- Corner of a wire eyeglass frame: joins the upper end of the split left rim to the temple's hinge, and closes the rim with a lock half below.
- Datum: pivot axis at mid-height; x forward, y outward, z up.
- Rim wire 1.8 mm deep, 0.9 thick. Its outer face passes (8.9, −4.5, 0), turned 23° rearward and 25° upward.
- Lock half: 3.2 mm wide, reaching 4.6 from the rim, underside at z −1.8, top a 140° ridge peaking at z 0.1. Its M1.2 screw stands 2.9 from the rim and ends at z 1.6.
- Temple: knuckle 1.8 mm thick, 1.3 radius; stop face at x 2.5, y 1.4 to 2.6.
- Hinge screw M1.2 × 3.1 from above, head 1.6 × 0.5.
- Loads: rim 60 N, lock screw 180 N, stop 28 N.
- Sweat. 20,000 a year.

Rim, lock and hinge meet within about 10 mm, so one L-shaped block serves all three and saves a joint. Its seats and rebate would take several milling set-ups, so at 20,000 a year it is metal injection moulded in stainless 316, then milled, drilled and tapped.

The block is 3.6 mm high. A 1.82 mm slot leaves two ears of 0.89 mm, which the screw can draw onto the 1.8 mm knuckle. The lower ear takes 3.4 threads. The upper one is counterbored 0.45 mm for the head, which leaves only 0.4 mm of wall round it, thinning to about 0.05 mm at the rounded top edge. That is the weakest place.

The rim lies in a 2 mm seat between 0.6 mm lips and is brazed over about 1.8 mm of its length. Underneath, a V valley matches the lock's ridge and keys the halves together, with 0.2 mm of play at the lock's outer end. The lock screw finds about six threads. The shoulder ahead of the fork is the temple's open stop.

CAD program (CadQuery, mm):

```python
"""Left end piece."""

from math import atan2, cos, radians, sin, tan
import cadquery as cq

LENS_W, LENS_H = 50, 44
LENS_WAIST = 5  # widest above the middle
LENS_SIDE_R = 15  # above the waist
LENS_CURVE = 130
BEVEL, BEVEL_LAND = 110, 0.3  # the optician's standard V bevel, and the rim's groove for it
LENS_GRIP = 0.015  # the lens is so much over size all round: the rim screw draws the last tenth, until the lock is shut
WRAP, TILT = 7, 6.5
RIM_T = 0.9
GROOVE_DEPTH, GROOVE_AT = 0.5, 0.3  # the apex lies a third of the rim's depth behind its front
RIM_LEAN = 11  # the wire leans with the lens's curve; groove and bevel stand square to the lens's axis
SPLIT_AT = 0.35  # share of the upper outer arc
MOULD_PLAY = 0.2
SPLAY, DROOP = 7, 2
PIVOT_BACK, PIVOT_OUT = 8.9, 4.5  # from the rim's split
END_H, END_OUT, END_LEG, END_T = 3.6, 2.6, 1.8, 3.2
END_R_OUT, END_R_IN, END_EDGE, END_GUSSET = 1.5, 0.8, 0.35, 3.3
SEAT_W, SEAT_LIPS = 2, (0.6, 1.4)  # the lips behind and before the rim
LOCK_L, LOCK_SCREW_AT = 4.6, 2.9
LOCK_RIDGE, LOCK_V = 0.1, 140  # the lock shuts face to face on a V, which keys it to the end piece
BARREL_D = 2.6
BUTT = 2.5  # ahead of the pivot: the root of the fork's ears, and the open stop
SLOT_W = 1.82
PIVOT_BORE = 1.25
HINGE_SCREW_D, HINGE_HEAD_D = 1.2, 1.6
RIM_SCREW_D = 1.2  # put in from below
HINGE_SINK = 0.45
CLEAR = 8  # how far a cut runs on into the air

LENS_CENTRE = cq.Vector(-LENS_CURVE, 0, 0)
BEVEL_SLOPE = tan(radians(90 - BEVEL / 2))
RIM_OVER = (
    (RIM_T - GROOVE_DEPTH) * cos(radians(RIM_LEAN))
    - GROOVE_AT * sin(radians(RIM_LEAN))
    + BEVEL_LAND / 2 * BEVEL_SLOPE
    - LENS_GRIP
)


def on_lens(x, y):
    """A point of the flat outline, laid on the lens's sphere so that arcs stay tangent arcs."""
    keep_width = 1 + (LENS_W / 4 / LENS_CURVE) ** 2
    ray = cq.Vector(2 * LENS_CURVE, keep_width * x, keep_width * y)
    return ray * (2 * LENS_CURVE / ray.Length) ** 2 + LENS_CENTRE * 2


def upper_outer_arc():
    """The rim's arc from the waist's outer end upwards."""
    r = LENS_SIDE_R + RIM_OVER
    a, b = LENS_W / 2 + RIM_OVER, LENS_H / 2 + RIM_OVER - LENS_WAIST
    pole_r = ((a - r) ** 2 + b**2 - r**2) / (2 * (b - r))
    turn = atan2(abs(pole_r - b), abs(a - r))
    points = [on_lens(a - r + r * cos(t), LENS_WAIST + r * sin(t)) for t in (0, turn / 2, turn)]
    return cq.Edge.makeThreePointArc(*points)


def rim_outward():
    """The direction out of the lens at the rim's split, in the end piece's frame."""
    arc = upper_outer_arc()
    out = arc.tangentAt(SPLIT_AT).cross(arc.positionAt(SPLIT_AT) - LENS_CENTRE).normalized()
    turned = (
        cq.Location((0, 0, 0), (0, 1, 0), DROOP)
        * cq.Location((0, 0, 0), (0, 0, 1), SPLAY + WRAP)
        * cq.Location((0, 0, 0), (0, 1, 0), TILT)
        * cq.Location(out)
    )
    return cq.Vector(*turned.toTuple()[0])


RIM_OUT = rim_outward()
LOCK = cq.Plane(
    origin=(PIVOT_BACK, -PIVOT_OUT, 0),
    xDir=RIM_OUT.cross(cq.Vector(0, 0, 1)),
    normal=(0, 0, 1),
)
SEAT = cq.Plane(origin=LOCK.origin, xDir=LOCK.xDir, normal=LOCK.xDir.cross(RIM_OUT))


def rim_seat():
    """What the rim and the lens take of the corner block."""
    behind, before = SEAT_LIPS
    return (
        cq.Workplane(SEAT)
        .polyline([
            (-SEAT_W / 2, 0), (-SEAT_W / 2, -behind), (-END_T, -behind), (-END_T, -CLEAR),
            (END_T, -CLEAR), (END_T, -before), (SEAT_W / 2, -before), (SEAT_W / 2, 0),
        ])
        .close()
        .extrude(CLEAR / 2, both=True)
    )


def leg_at(x, y):
    """The point at height y on the leg's side that lies x off its middle."""
    foot = LOCK.toWorldCoords((x, -END_H))
    return (foot + LOCK.yDir * ((y - foot.y) / LOCK.yDir.y)).toTuple()[:2]


def corner_block():
    """The L that end piece and rim lock make together, with the tongue that becomes the fork."""
    r = BARREL_D / 2
    front, rear = (LOCK.toWorldCoords((x, -END_H)).toTuple()[:2] for x in (END_T / 2, -END_T / 2))
    outer, inner = leg_at(END_T / 2, END_OUT), leg_at(-END_T / 2, END_OUT - END_LEG)
    gusset = (END_GUSSET, -r)
    block = (
        cq.Workplane("XY")
        .moveTo(BUTT, END_OUT)
        .lineTo(BUTT, r)
        .lineTo(0, r)
        .threePointArc((-r, 0), (0, -r))
        .lineTo(*gusset)
        .lineTo(*inner)
        .lineTo(*rear)
        .lineTo(*front)
        .lineTo(*outer)
        .close()
        .extrude(END_H / 2, both=True)
    )
    for corner, radius in ((outer, END_R_OUT), (inner, END_R_IN), (gusset, END_R_IN)):
        block = block.edges(cq.selectors.NearestToPointSelector((*corner, 0))).fillet(radius)
    return block.faces("|Z").edges().fillet(END_EDGE).cut(rim_seat())


def lock_room(play=0):
    """The rebate under the end piece, in which the rim lock lies."""
    eaves = LOCK_RIDGE - END_T / tan(radians(LOCK_V / 2))
    room = (
        cq.Workplane("XZ", origin=(0, LOCK_L + play, 0))
        .polyline([(0, LOCK_RIDGE), (-END_T, eaves), (-END_T, -END_H), (END_T, -END_H), (END_T, eaves)])
        .close()
        .extrude(CLEAR)
    )
    return cq.Workplane(obj=room.val().moved(LOCK.location))


def make_left_end_piece():
    top = cq.Workplane("XY", origin=(0, 0, END_H / 2))
    slot = cq.Workplane("XY").box(CLEAR, CLEAR, SLOT_W).translate((BUTT - CLEAR / 2, 0, 0))
    rim_screw_at = LOCK.toWorldCoords((0, LOCK_SCREW_AT)).toTuple()[:2]
    return (
        corner_block()
        .cut(lock_room(MOULD_PLAY))
        .cut(slot)
        .copyWorkplane(top)
        .cboreHole(PIVOT_BORE, HINGE_HEAD_D + MOULD_PLAY, HINGE_SINK, END_H / 2)
        .copyWorkplane(top)
        .hole(HINGE_SCREW_D)
        .copyWorkplane(top)
        .pushPoints([rim_screw_at])
        .hole(RIM_SCREW_D)
    )


result = make_left_end_piece()
```
